A drone's motor pod plugs on to its arm's wiring. One insert must hold the pod's two sockets and lead their wires through the pod's metal neck. 600 a year.

Datum: the floor of the pod's tube clamp, on the tube's axis; x toward the rotor, z up, mm.

- Neck: hole 12 in diameter at z −3, from x 0 to 22.
- Toward the arm, free bore 21 in diameter.
- Power socket: 10 wide, 5 high, centred at z −4.6, seated at x −3.
- Signal socket: 8.2 wide, 4.2 high, 5 long, centred at z 1.1, its mouth at x −12.
- Two power leads 3.5 in diameter and one signal lead of 3; 44 V, 22.5 A peak.
- The sockets are bonded in and the leads potted, to keep out water.
- Plugs are pushed and pulled by hand.

Two rectangular pockets run into one offset round passage, and the part must insulate. Printed PA12 does this in one piece, and 600 a year doesn't call for a mould.

The head is 20 mm in diameter and 12 mm long, and slips into the 21 mm bore. It seats on the clamp's floor, which takes the push of plugging. The power pocket is 9 mm deep and the signal pocket 5 mm, each 0.2 mm larger than its socket for adhesive. A 0.9 mm wall parts them.

The tail is 11.8 mm in diameter and 22 mm long, so it is bonded along the whole neck and resists the pull. Its 9.6 mm bore holds all three leads with room for potting. A narrower slot behind the signal pocket leads that wire into the same bore.

The model, in build123d:

```python
"""Neck bush. It lines the pod's neck, and its head carries the pod's power and signal sockets; its origin is on the clamp's floor."""

from build123d import *

WHEELBASE = 850
ROTOR_R = WHEELBASE / 2
FOLD_R = 186
TUBE_L = 172
GLUE_GAP = 0.2  # on the diameter
FLANGE_T = 4
POD_BORE = 68
INSERT_FLANGE_L = 7
CLAMP_FLOOR = FOLD_R + FLANGE_T + TUBE_L + INSERT_FLANGE_L - ROTOR_R
NECK_L = -CLAMP_FLOOR - POD_BORE / 2
NECK_WAY_D, NECK_WAY_Z, NECK_BUSH_BORE = 12, -3, 9.6
INLET_D, INLET_L, INLET_DEPTH, INLET_Z, SIGNAL_INLET_Z = 20, 12, 9, -4.6, 1.1  # the neck bush's head, which carries the pod's two sockets
GH_W, GH_L = 8.2, 5  # JST GH socket, four ways
XT30_W = 10
XT30_T = 5
SOCKET_H = 4.2
UP = (Align.CENTER, Align.CENTER, Align.MIN)

with BuildPart() as bush:
    with BuildSketch(Plane.YZ):
        Circle(INLET_D / 2)
    extrude(amount=-INLET_L)
    with Locations(Pos(0, 0, NECK_WAY_Z) * Rot(0, 90, 0)):
        Cylinder((NECK_WAY_D - GLUE_GAP) / 2, NECK_L, align=UP)
        with Locations((0, 0, INLET_DEPTH - INLET_L)):
            Cylinder(NECK_BUSH_BORE / 2, NECK_L + INLET_L, align=UP, mode=Mode.SUBTRACT)
    with Locations((-INLET_L, 0, INLET_Z)):
        Box(2 * INLET_DEPTH, XT30_W + GLUE_GAP, XT30_T + GLUE_GAP, mode=Mode.SUBTRACT)
    with Locations((-INLET_L, 0, SIGNAL_INLET_Z)):
        Box(2 * GH_L, GH_W + GLUE_GAP, SOCKET_H + GLUE_GAP, mode=Mode.SUBTRACT)
        Box(2 * INLET_L - 2, SOCKET_H, SOCKET_H + GLUE_GAP, mode=Mode.SUBTRACT)

result = bush.part
```
